Two of these stand under each leg of a 60 t vehicle and carry it on a cross boss, about which a wheeled pod rocks by 1.2° each way. They also end that rocking, by touching pads on the pod's deck.

Take the boss's axis as datum. The boss is 136 mm in diameter. The leg's foot plate, 229 mm wide across the vehicle and 331 mm long, has its underside 104.6 mm above the axis; the two lugs stand under it 160 mm apart, centre to centre. The pads' top faces lie 98.9 mm below the axis and reach from 115 to 165 mm ahead of it and behind it. The more heavily loaded lug takes 95 kN. Sixteen a year.

The load goes straight down from foot plate to boss, so a plain upright plate is enough. It is plasma-cut from 38.1 mm S355 and welded to both. The boss bears on it with 95,000 / (136 × 38.1) = 18 MPa.

The plate is 300 mm long. On a 331 mm foot that leaves 15 mm at each end for the fillet weld, and it brings the lower corners over the pads.

The underside sets the rocking angle. At 1.2° a corner 150 mm out drops by 3.1 mm, so the sole lies 95.8 mm below the axis, 3.1 mm clear of the pads when level. No separate stop is needed.

The hole is 136.2 mm, 0.2 mm over the boss, and is dressed to it before welding. It leaves 27.7 mm of plate below and 36.5 mm above.

The part in build123d (millimetres):

```python
"""Bogie lug. Its sole meets a pad on the deck at each end of the pod's swing"""

from math import cos, radians, sin
from build123d import *

T13 = 12.7
T25 = 25.4
T38 = 38.1
WELD_GAP = 0.2  # the fitter dresses a cut hole to the boss that is welded into it
DECK_Z = 663
DECK_TOP = DECK_Z + T25
BOGIE_Z, BOGIE_SWING = 800, 1.2
BOGIE_BOSS_D = 136
POST_Z = 930
BOGIE_LUG_L = 300

sole = (BOGIE_Z - DECK_TOP - T13 - BOGIE_LUG_L / 2 * sin(radians(BOGIE_SWING))) / cos(radians(BOGIE_SWING))
with BuildPart() as piece:
    with BuildSketch():
        with Locations((0, -sole)):
            Rectangle(BOGIE_LUG_L, sole + POST_Z - T25 - BOGIE_Z, align=(Align.CENTER, Align.MIN))
        Circle((BOGIE_BOSS_D + WELD_GAP) / 2, mode=Mode.SUBTRACT)
    extrude(amount=T38)

result = piece.part
```
